This case ends a robot's forearm and carries the wrist's bend axis, J5. Distances are from the point where J5 crosses the forearm's axis.

- Forearm: joint face 275 behind J5; a box section from 26 to 117 beside the forearm's axis, 126 high, with a lug that reaches in to 8; four M6, two 5 mm pins. The pins and two of the M6 are in the lug.
- A sheet-steel cable tunnel runs along the inner side; two M4 hold it to the lug, one above and one below, 247 behind J5.
- J5 bearing: 35 x 95 x 15, its inner face 58 out along J5; eight M4 on 83. A 62 x 75 x 7 lip seal lies inboard of it.
- The wrist turns just inboard; its flat face is 49 out, and beyond 56 from J5 its barrel reaches 58 out.
- Drive unit with two motors: 109 high, slides in from the forearm's end and rests on a face 69 out, with pins 63 and 83 behind J5 and four countersunk M5 from the wrist's side. A rubber bulkhead round it, 100 high and 79 to 85 behind J5, parts the gear room from the motors; it needs milled walls.
- A lid closes the gear room from outside.

J5 peaks at 110 N m, of which the payload takes up to 44. The gears need their mesh held to a few hundredths. Grease inside, metal dust outside. 60 a year.

A long pocket that takes a whole drive unit, with a bearing seat across its end, is a job for one core: I sand-cast the case in A356, mill it from three sides and drill small holes from two more.

The pocket stays as cast, but for the bulkhead's walls, which are milled from the lid's side. It clears the unit by about 3.5 all round, which takes up the casting's scatter and a shifted core, and leaves walls of about 5 above and below. Accuracy comes from the face 69 out, its two pin holes and the bearing seat. They are cut from the same side, so the gear mesh doesn't depend on the rough pocket.

Outside, the box follows the forearm and ends in a half round of radius 63 about J5, to stay slim near the work. The boss round the seal is 108 across and ends 51 out, and the face round it lies 60 out; each leaves 2 to the turning wrist. The gear room opens outward at a face 98 out, with eight tapped holes for the lid, so the J5 ring gear is shimmed and screwed on from there, before the drive unit slides in.

CAD program (CadQuery, mm):

```python
"""Wrist gear case. X runs along the forearm's axis toward the wrist, Y out along J5; J5 crosses the axis at X = 835."""

import math
import cadquery as cq

WAYS = {"+X": (1, 0, 0), "-X": (-1, 0, 0), "+Y": (0, 1, 0), "-Y": (0, -1, 0), "+Z": (0, 0, 1), "-Z": (0, 0, -1)}


def at(x=0, y=0, z=0, way="+Z"):
    """A place whose z points that way; its x is the piece's X (Y, if it points along X)."""
    return cq.Location(cq.Plane((x, y, z), (0, 1, 0) if way[1] == "X" else (1, 0, 0), WAYS[way]))


def up(place, height):
    return place * cq.Location((0, 0, height))


def polar(place, radius, angle):
    return place * cq.Location((0, 0, 0), (0, 0, 1), angle) * cq.Location((radius, 0, 0))


def circle_of(place, circle, count, start=0):
    return [polar(place, circle / 2, start + 360 * k / count) for k in range(count)]


PITCH = {3: 0.5, 4: 0.7, 5: 0.8, 6: 1, 8: 1.25, 10: 1.5, 12: 1.75, 16: 2}  # ISO 261
CLEARANCE = {3: 3.4, 4: 4.5, 5: 5.5, 6: 6.6, 8: 9, 10: 11, 12: 13.5, 16: 18}  # ISO 273
SUNK_HEAD = 2.24  # ISO 10642, times the thread
THIN = 1.52
DRAFT = 1.2
LEAD_IN = 0.5
MARK_D, MARK_DEEP = 3, 2  # zero marks: a gauge's two pins drop into a pair of them when the joint stands at 0
FOREARM = 835
J5_BEARING_OD, J5_BEARING_WIDTH, J5_COUNTERBORE = 95, 15, 4.4  # catalogue size 35 x 95 x 15: its inner ring is tapped M4 right through
J5_OUTER_CIRCLE, J5_OUTER_COUNT = 83, 8
J5_SEAL_OD = 75

SEAM_X = 560
TUNNEL_END = 600
BEAM_IN, BEAM_OUT, BEAM_HALF, BEAM_R, BEAM_INNER_R = 26, 117, 63, 16, 6
TUNNEL_HALF = 54
LUG_Y = 9
SEAM_T = 14
# Screws are (seats, size, length, grip); seats: under each head, z out of the work; grip: from there to the tapped face
SEAM_SCREWS = ([at(SEAM_X - SEAM_T, y, s * z, "-X") for y, z in ((17.5, 44), (105, 51)) for s in (-1, 1)], 6, 25, SEAM_T)
SEAM_PINS = [at(SEAM_X, 19, z, "-X") for z in (-28, 28)]
TUNNEL_SCREWS = ([at(588, 17.5, s * (TUNNEL_HALF + THIN), w) for s, w in ((1, "+Z"), (-1, "-Z"))], 4, 8, THIN)
CASE_FLOOR, CASE_BOSS_Y, CASE_BOSS, CASE_RIM, CASE_STEP, CASE_ROOM = 60, 51, 108, 98, 735, 48
CASE_PLAN = [(SEAM_X - 9, BEAM_IN), (722, BEAM_IN), (727.5, 32), (733.5, 49), (742, CASE_FLOOR, 12)]  # the inner face swells round the motors
CASE_ROOM_PLAN = [(SEAM_X - 6, 31.5), (720.5, 31.5), (726.5, 53), (735, 65.5, 12)]
J5_BEARING_Y = 58
BLOCK_Y = 69
J5_RING_Y = J5_BEARING_Y + J5_BEARING_WIDTH
CASE_BORE = [(31.5, 58, 3), (95.7, 58, 3), (95.7, 46, 4), (103.5, 42.5, 4), (111.5, 30.5, 4)]
BLOCK_SCREWS = ([at(x, CASE_FLOOR + 1, z, "-Y") for x in (757, 776) for z in (-38.5, 38.5)], 5, 16, BLOCK_Y - CASE_FLOOR - 1)
BLOCK_PINS = [at(x, BLOCK_Y, 0, "+Y") for x in (752, 772)]
BULKHEAD_X = 750
BULKHEAD_T = 6
BULKHEAD_HALF = 50
PIN_D = 5
PIN_L = 16
J5_AXIS = at(FOREARM, 0, 0, "+Y")
J5_OUTER_SCREWS = (circle_of(up(J5_AXIS, J5_RING_Y - J5_COUNTERBORE), J5_OUTER_CIRCLE, J5_OUTER_COUNT, 22.5), 4, 16, J5_BEARING_WIDTH - J5_COUNTERBORE)
LID_SCREWS = ([*[polar(up(J5_AXIS, CASE_RIM + 5), 54, a) for a in (-90, -30, 30, 90)], *[at(x, CASE_RIM + 5, z, "+Y") for x in (741, 790) for z in (-54, 54)]], 4, 12, 5)
CASE_MARK = at(FOREARM - 20, 84, BEAM_HALF, "+Z")


def outline(points):
    """A sketch through corners (x, y); a third number rounds that corner."""
    corners = [p[:2] for p in points]
    sketch = cq.Sketch().polygon([*corners, corners[0]])
    for x, y, *size in points:
        if size and size[0]:
            sketch = sketch.vertices(cq.selectors.NearestToPointSelector((x, y, 0))).fillet(size[0]).reset()
    return sketch


def oblong(x0, x1, y0, y1, corner=0):
    return [(x0, y0, corner), (x1, y0, corner), (x1, y1, corner), (x0, y1, corner)]


def centred(width, height, corner=0):
    return oblong(-width / 2, width / 2, -height / 2, height / 2, corner)


def both_sides(half):
    """The outline that half, on the +y side, makes with its mirror image."""
    return [*half, *[(x, -y, *rest) for x, y, *rest in half[::-1] if y]]


def prism(points, place, height, taper=0):
    return cq.Workplane(cq.Plane(place)).placeSketch(outline(points)).extrude(height, taper=taper)


def drafted(points, half):
    """A prism that is widest at the parting plane, z = 0, and tapers from it both ways."""
    return prism(points, at(), half, DRAFT).mirror("XY", union=True)


def turned(profile, places):
    """A body of revolution about the z of each place, through corners (diameter, z)."""
    body = cq.Workplane("XZ").polyline([(d / 2, z) for d, z in profile]).close().revolve(360, (0, 0, 0), (0, 1, 0)).val()
    return cq.Workplane("XY").newObject([body.moved(place) for place in places])


def bore(places, d, depth, lead=0):
    """Flat-bottomed holes down from each place, with a lead-in chamfer."""
    return turned([(0, 0), *([(d + 2 * lead, 0), (d, -lead)] if lead else [(d, 0)]), (d, -depth), (0, -depth)], places)


def thread_holes(places, size, depth):
    """Tapped holes, with the core drill's run-out and point."""
    pitch = PITCH[size]
    core, drilled = round(size - pitch + 0.01, 1), depth + 2 * pitch + 0.5
    return turned([(0, 0), (size, 0), (size, -depth), (core, -depth), (core, -drilled), (0, -drilled - 0.3 * core)], places)


def tapped(seats, size, length, grip, through=0):
    faces = [up(seat, -grip) for seat in seats]
    if through:
        return bore(faces, size, through)
    return thread_holes(faces, size, math.ceil(length - grip + 1.6 * PITCH[size]))


def countersunk(seats, size, length, grip):
    head, hole = SUNK_HEAD * size, CLEARANCE[size]
    return turned([(0, 1.5), (head + 3, 1.5), (hole, (hole - head) / 2), (hole, -grip), (0, -grip)], seats)


def pin_holes(places, d, depth):
    """Reamed blind holes, drilled deeper."""
    drill = round(d - 0.2, 1)
    return turned([(0, 0), (d + 0.6, 0), (d, -0.3), (d, -depth), (drill, -depth), (drill, -depth - 1), (0, -depth - 1 - 0.3 * drill)], places)


def zero_marks(*places):
    return turned([(0, 1), (MARK_D, 1), (MARK_D, -MARK_DEEP), (0, -MARK_DEEP - 0.3 * MARK_D)], places)


def lean(height):
    return height * math.tan(math.radians(DRAFT))


def beam_section(y0, y1, half, corner, inner=BEAM_INNER_R):
    """Across the side beam, drafted from z = 0."""
    return both_sides([(y0, 0), (y0 + lean(half), half, inner), (y1 - lean(half), half, corner), (y1, 0)])


def round_end(x0, half, y, height):
    """From x0 to a half circle about J5, in x and z, raised from y."""
    return (
        cq.Workplane(cq.Plane(at(y=y, way="+Y")))
        .moveTo(FOREARM, half)
        .lineTo(x0, half)
        .lineTo(x0, -half)
        .lineTo(FOREARM, -half)
        .threePointArc((FOREARM + half, 0), (FOREARM, half))
        .close()
        .extrude(height)
    )


def gear_case_skin():
    """It is drawn from the sand along z."""
    end = FOREARM + BEAM_HALF + 10
    plan = [*CASE_PLAN, (end, CASE_FLOOR), (end, CASE_RIM + 4), (CASE_STEP + 6, CASE_RIM + 4), (CASE_STEP + 3, BEAM_OUT + 5), (SEAM_X - 9, BEAM_OUT + 5)]
    # Carries the tunnel, and at the seam the inner screws.
    lug = drafted(oblong(SEAM_X - 9, TUNNEL_END - 3, LUG_Y - 1, BEAM_IN + 4.5, 3), TUNNEL_HALF)
    hub = turned([(0, CASE_BOSS_Y - 5), (CASE_BOSS - 2, CASE_BOSS_Y - 5), (CASE_BOSS, CASE_FLOOR + 3), (0, CASE_FLOOR + 3)], [J5_AXIS])
    return (
        prism(beam_section(0, BEAM_OUT, BEAM_HALF, BEAM_R), at(SEAM_X - 5, way="+X"), end - SEAM_X)
        .intersect(round_end(SEAM_X - 10, BEAM_HALF, 0, BEAM_OUT + 5))
        .intersect(drafted(plan, BEAM_HALF + 5))
        .union(lug)
        .union(hub)
    )


def gear_case_room():
    floor = CASE_ROOM_PLAN[-1][1]
    plan = [*CASE_ROOM_PLAN, (CASE_STEP + 9, floor), (CASE_STEP + 9, BEAM_OUT), (SEAM_X - 6, BEAM_OUT)]
    passage = cq.Workplane("XY").box(12, BLOCK_Y + 3 - floor, 2 * CASE_ROOM, centered=(False, False, True)).translate((CASE_STEP - 1, floor, 0))
    hub = [(0, CASE_BOSS_Y - 6), (J5_SEAL_OD - 6, CASE_BOSS_Y - 6), (J5_SEAL_OD - 6, J5_BEARING_Y + 2), (J5_BEARING_OD - 6, J5_BEARING_Y + 2), (J5_BEARING_OD - 6, BLOCK_Y + 3), (0, BLOCK_Y + 3)]
    return (
        prism(both_sides(CASE_BORE), at(SEAM_X - 6, way="+X"), CASE_STEP - SEAM_X + 7)
        .intersect(prism(plan, at(z=-BEAM_HALF), 2 * BEAM_HALF))
        .union(round_end(CASE_STEP, CASE_ROOM, BLOCK_Y + 2, BEAM_OUT - BLOCK_Y + 4))
        .union(passage)
        .union(turned(hub, [J5_AXIS]))
    )


def make_wrist_gear_case():
    return (
        gear_case_skin()
        .cut(gear_case_room())
        .cut(prism(centred(260, 140), at(SEAM_X, way="-X"), 12))
        .cut(tapped(*SEAM_SCREWS))
        .cut(pin_holes(SEAM_PINS, PIN_D, PIN_L / 2))
        .cut(zero_marks(CASE_MARK))
        .cut(prism(oblong(CASE_STEP, FOREARM + 80, -80, 80), at(0, CASE_RIM, 0, "+Y"), 20))
        .cut(round_end(CASE_STEP + 1, CASE_ROOM - 0.25, BLOCK_Y, 3))
        .cut(prism(centred(BULKHEAD_T + 20, 2 * BULKHEAD_HALF, 10), at(BULKHEAD_X + BULKHEAD_T / 2, BLOCK_Y, 0, "+Y"), CASE_RIM - BLOCK_Y))
        .cut(bore([up(J5_AXIS, BLOCK_Y)], J5_BEARING_OD, BLOCK_Y - J5_BEARING_Y))
        .cut(bore([up(J5_AXIS, J5_BEARING_Y)], J5_SEAL_OD, 14, LEAD_IN))
        .cut(tapped(*J5_OUTER_SCREWS, through=12))
        .cut(tapped(*LID_SCREWS))
        .cut(prism(centred(CASE_BOSS + 4, CASE_BOSS + 4), at(FOREARM, CASE_BOSS_Y, 0, "-Y"), 6))
        .cut(countersunk(*BLOCK_SCREWS))
        .cut(bore(BLOCK_PINS, PIN_D, 12))
        .cut(tapped(*TUNNEL_SCREWS))
    )


result = make_wrist_gear_case()
```
